- Needed: the driven bone inside each hollow sheet-metal leg of a walking toy. Two per robot, 40,000 a year.
- Datum: the hip axis, and the outward face of the leg's inner wall, on which the part lies.
- Eyelets join it to that wall: a 4.6 mm tube at the hip, a 2.6 mm tube at the ankle, 80 mm below.
- A crankshaft lies 20 mm above the hip. Its disc is 11 mm across and, with a rivet head, reaches 1.2 mm outward from the datum face. A 2.5 mm pin at 3 mm radius stands on the disc and ends 4.35 mm out.
- The pin's circle must swing the leg 8.6° each way.
- A link 5.5 mm wide runs parallel, 12 mm behind.
- Worst load: 20 N along the stride at the foot.

A pin on a circle has to swing a lever, so it needs a slot along the lever. The pin's distance from the hip runs from 17 to 23 mm. The slot allows 16.5 to 23.5 mm and is 2.7 mm wide, 0.2 mm more than the pin.

Lying flat, the lever would run into the disc. Above the hip it is joggled 2 mm outward at 30°, which clears the rivet head by 0.8 mm and stays on the pin.

The 20 N at the foot becomes 20 × 80 / 19.8 = 81 N at the pin and 1,600 N mm at the hip. The strip is therefore widest there: 12 mm, tapering to 7 mm at the ankle. With the 4.7 mm eyelet hole, 0.8 mm DC01 sees about 1,600 / 18 = 89 MPa.

A progressive die pierces, notches and joggles it from strip.

The model, in build123d:

```python
"""Leg lever."""

from math import radians, tan
from build123d import *

TIN = 0.25
TAB_R = 0.2  # default inside bend radius; the joggle is bent to LEVER_T instead
HIP_Z, ANKLE_Z = 92, 12
LEG_L = HIP_Z - ANKLE_Z
LEVER_W, LEVER_END_W, LEVER_T, JOGGLE, JOGGLE_AT, JOGGLE_ANGLE = 12, 7, 0.8, 2, 8, 30
HIP_EYELET = dict(bore=4.1, tube=4.6, head=7, dome=0.25, roll=6, grip=TIN + LEVER_T)
ANKLE_EYELET = dict(bore=2.1, tube=2.6, head=4.5, dome=0.25, roll=3.8, grip=TIN + LEVER_T)
PLAY = 0.1
CRANK_AT = (0, 112)
THROW = 3
CRANK_PIN_D = 2.5


def rise(angle):
    return tan(radians(angle))


CRANK_REACH = CRANK_AT[1] - HIP_Z


def sheet_section(path, t=TIN, radii=TAB_R):
    """Sheet of thickness t on the middle line path, bent with these inside radii."""
    radii = radii if isinstance(radii, list) else [radii] * (len(path) - 2)
    with BuildSketch() as section:
        with BuildLine():
            if radii:
                FilletPolyline(*path, radius=[r + t / 2 for r in radii])
            else:
                Line(*path)
        trace(line_width=t)
    return section.sketch


EYELET_HOLES = HIP_EYELET["tube"] + PLAY, ANKLE_EYELET["tube"] + PLAY
LEVER_SLOT = CRANK_REACH - THROW - 0.5, CRANK_REACH + THROW + 0.5
JOGGLE_RUN = JOGGLE / rise(JOGGLE_ANGLE)


def lever_outline(stretch=0):
    """Widest from the crank to the hip, where it is bent most; stretch: how much longer the flat strip is than the joggled one."""
    with BuildSketch() as outline:
        top, wide, narrow = LEVER_SLOT[1] + stretch, LEVER_W / 2, LEVER_END_W / 2
        with BuildLine():
            Polyline((-wide, top), (-wide, 0), (-narrow, -LEG_L))
            ThreePointArc((-narrow, -LEG_L), (0, -LEG_L - narrow), (narrow, -LEG_L))
            Polyline((narrow, -LEG_L), (wide, 0), (wide, top))
            ThreePointArc((wide, top), (0, top + wide), (-wide, top))
        make_face()
        with Locations((0, CRANK_REACH + stretch)):
            SlotCenterToCenter(LEVER_SLOT[1] - LEVER_SLOT[0], CRANK_PIN_D + 2 * PLAY, rotation=90, mode=Mode.SUBTRACT)
        for y, hole in zip((0, -LEG_L), EYELET_HOLES):
            with Locations((0, y)):
                Circle(hole / 2, mode=Mode.SUBTRACT)
    return outline.sketch


low, high = LEVER_T / 2, LEVER_T / 2 + JOGGLE
with BuildPart() as lever:
    with BuildSketch(Plane.YZ):  # the joggle clears the crank disc
        add(sheet_section([(-LEG_L - LEVER_W, low), (JOGGLE_AT, low), (JOGGLE_AT + JOGGLE_RUN, high), (LEVER_SLOT[1] + LEVER_W, high)], LEVER_T, LEVER_T))
    extrude(amount=LEVER_W, both=True)
    with BuildSketch():
        add(lever_outline())
    extrude(amount=JOGGLE + LEVER_T, mode=Mode.INTERSECT)

result = lever.part
```
